Crews change batteries through a hatch in each float of a survey boat, with wet hands and no tools. Design its lid, 80 a year. Datum is the centre of the hatch mouth at the level of the ledge round it.

The mouth is 88 x 180 mm, with an upstand 14 mm high and 93 x 185 mm outside. The well in the deck is 114 mm wide and runs from 111 mm ahead to 114 mm aft, where another lid begins. The deck's surface, which the lid must continue, crowns 32 mm above the ledge in front and 39 mm at the aft end. Two bosses 2 mm high with M4 inserts stand on the centre line, 104 mm ahead and aft.

A soft foam gasket outside the upstand, 110 x 198 mm overall and 6 mm thick, must be squeezed to 4 mm and pushes back with about 145 N. Salt water washes over it.

The top must run on with a curved deck and the underside has several levels, so it is printed in PA12 and sealed with epoxy. It measures 113 x 224 mm, 0.5 mm clear of the well at the sides.

The lid stops on the two bosses, 2 mm above the ledge, and a 2 mm rebate sets the gasket to 4 mm near the screws, however hard they are turned. The upstand enters a recess with 0.5 mm of room. Over the mouth the lid is hollowed to a 3 mm skin.

Two M4 thumb screws take 72 N each. Around each is a 52 x 22 mm well for finger and thumb, and a 70 mm slot in each flank gives a grip for lifting.

The screws stand 208 mm apart, so the lid bows between them. I estimate that a quarter of the gasket's thickness is still squeezed at the middle; that needs a leak test.

The part in FreeCAD (millimetres):

```python
"""Battery lid, drawn where it lies in the float: x to port, y aft, z up. The brief's datum is at (0, 333, 146)."""

import math
import FreeCAD as App
import Part
from FreeCAD import Vector

SKIN = 3
SIDES = (1, -1)  # port, starboard
CHINE = 108
CAP_SEAM = -558
STERN_FLOOR = 93
FLOAT = [(-590, 21, 149, 72, 2.1, 2, 0.12, 0.1), (CAP_SEAM, 31, 152, 56, 2.1, 2, 0.2, 0.12), (-500, 46, 156, 33, 2.1, 2, 0.36, 0.14),
         (-420, 59, 161, 15, 2.1, 2, 0.46, 0.15), (-300, 71, 166, 3, 2.1, 2.05, 0.44, 0.16), (-170, 78, 170, 0, 2.15, 2.05, 0.36, 0.19),
         (60, 80, 174, 0, 2.35, 2.05, 0.25, 0.26), (280, 80, 179, 11, 2.6, 2.05, 0.18, 0.3), (350, 80, 181, 20, 2.7, 2.2, 0.17, 0.3),
         (410, 80, 184, 48, 2.8, 3, 0.15, 0.22), (460, 80, 186, 81, 2.85, 4.2, 0.14, 0.1), (505, 80, 188, STERN_FLOOR, 2.9, 5, 0.13, 0.06),
         (680, 79, 195, STERN_FLOOR, 3.1, 5, 0.09, 0.06)]
WELL_HALF = 57
WELL_FRONT = 222
LID_SEAM = 447
LEDGE = 146
LID_Z, LID_SCREW_Z, MOUTH_W = LEDGE + 2, 173, 88
UPSTAND_Z = 160
UPSTAND_ROOM = 3
GASKET_FITTED = 4
GASKET_END = 6
BATTERY_MOUTH = (243, 423)
BATTERY_LID_SCREWS = [(0, 229), (0, 437)]


def curve(rows):
    """A function that runs smoothly through the rows by their first column, without overshoot."""
    steps = [b[0] - a[0] for a, b in zip(rows, rows[1:])]
    columns = []
    for values in list(zip(*rows))[1:]:
        rates = [(b - a) / h for a, b, h in zip(values, values[1:], steps)]
        slopes = [rates[0], *rates]
        for _ in range(30):
            for k in range(1, len(steps)):
                share = steps[k] / (steps[k - 1] + steps[k])
                slope = (share * (3 * rates[k - 1] - slopes[k - 1]) + (1 - share) * (3 * rates[k] - slopes[k + 1])) / 2
                most = 3 * min(abs(rates[k - 1]), abs(rates[k])) * (rates[k - 1] * rates[k] > 0)
                slopes[k] = max(-most, min(most, slope))
            slopes[0], slopes[-1] = (3 * rates[0] - slopes[1]) / 2, (3 * rates[-1] - slopes[-2]) / 2
        columns.append((values, slopes))

    def at(u):
        k = max(0, min(len(steps) - 1, sum(r[0] <= u for r in rows) - 1))
        t, h = (u - rows[k][0]) / steps[k], steps[k]
        return [(1 + 2 * t) * (1 - t) ** 2 * v[k] + t * (1 - t) ** 2 * h * s[k] + t * t * (3 - 2 * t) * v[k + 1] + t * t * (t - 1) * h * s[k + 1] for v, s in columns]
    return at


def arch(t, fullness):
    """Across (1 to -1) and rise (0 to 1 to 0) of an oval arch, for t from 0 to 1."""
    c, s = math.cos(math.pi * t), math.sin(math.pi * t)
    k = (abs(c) ** fullness + abs(s) ** fullness) ** (-1 / fullness)
    return k * c, k * s


def spaced(a, b, step):
    count = max(round(abs(b - a) / step), 2)
    return [a + (b - a) * k / count for k in range(count + 1)]


float_at = curve(FLOAT)


def deck(y, t):
    half, top, _, full, _, lean, _ = float_at(y)
    w, r = arch(t, full)
    return Vector((half - SKIN) * (1 - lean * r) * w, y, CHINE + (top - SKIN - CHINE) * r)


def section(skin, u, grow=0.0):
    """The points of a skin's section at u, grown outward square to the skin; they stay in the section's plane."""
    heart = (skin(u, 0) + skin(u, 1)) * 0.5
    square = (skin(u, 1) - heart).cross(skin(u, 0.5) - heart).normalize()
    points = []
    for t in spaced(0, 1, 0.05):
        p = skin(u, t)
        along = skin(u, min(t + 1e-3, 1)) - skin(u, max(t - 1e-3, 0))
        normal = along.cross(skin(u + 0.01, t) - p).normalize()
        out = (p - heart if t in (0, 1) else along.cross(square)).normalize()
        out = out if out.dot(p - heart) > 0 else out * -1
        points.append(p + out * (grow / max(abs(normal.dot(out)), 0.35)))
    return points


def outline(points):
    """A closed wire: a spline along the points, and straight back from the last to the first."""
    spline = Part.BSplineCurve()
    spline.interpolate(Points=points, Parameters=[float(k) for k in range(len(points))])
    return Part.Wire([spline.toShape(), Part.makeLine(points[-1], points[0])])


def half(skin, a, b, step, grow):
    """The solid under one skin."""
    return Part.makeLoft([outline(section(skin, u, grow)) for u in spaced(a, b, step)], True, False, False, 8)


def block(x0, x1, y0, y1, z0, z1):
    return Part.makeBox(x1 - x0, y1 - y0, z1 - z0, Vector(x0, y0, z0))


def post(d, x, y, z0, z1):
    return Part.makeCylinder(d / 2, z1 - z0, Vector(x, y, z0))


def slab(w, l, r, z0, z1, x=0, y=0):
    """An upright prism with round corners."""
    box = block(x - w / 2, x + w / 2, y - l / 2, y + l / 2, z0, z1)
    return box.makeFillet(r, [e for e in box.Edges if e.BoundBox.ZLength > 1])


def round_mouth(mouth, grow, z0, z1):
    return slab(MOUTH_W + 2 * grow, mouth[1] - mouth[0] + 2 * grow, 4 + grow, z0, z1, y=sum(mouth) / 2)


def lid(front, aft, corner, mouth, screws):
    part = half(deck, front - 2, aft + 2, 25, SKIN).common(slab(2 * WELL_HALF - 1, aft - front, corner, LID_Z, 220, y=(front + aft) / 2))
    room = half(deck, mouth[0] - 2, mouth[1] + 2, 25, 0).common(slab(MOUTH_W - 4, mouth[1] - mouth[0], 6, LID_Z - 1, 220, y=sum(mouth) / 2))
    part = part.cut([room, round_mouth(mouth, UPSTAND_ROOM, LID_Z - 1, UPSTAND_Z + 0.5)])
    reach = UPSTAND_ROOM + GASKET_END + 0.5
    part = part.cut(block(-WELL_HALF, WELL_HALF, mouth[0] - reach, mouth[1] + reach, LEDGE, LEDGE + GASKET_FITTED))  # the gasket's rebate
    return part.cut([post(4.5, x, y, LID_Z - 1, LID_SCREW_Z + 1) for x, y in screws])


part = lid(WELL_FRONT + 0.5, LID_SEAM - 0.4, 4.5, BATTERY_MOUTH, BATTERY_LID_SCREWS)
part = part.cut([slab(52, 22, 10, LID_SCREW_Z, 220, x, y) for x, y in BATTERY_LID_SCREWS])  # room for finger and thumb
part = part.cut([slab(12, 70, 5.9, 155, 200, side * 56, 300) for side in SIDES])  # grips

result = part
Part.show(result)
```
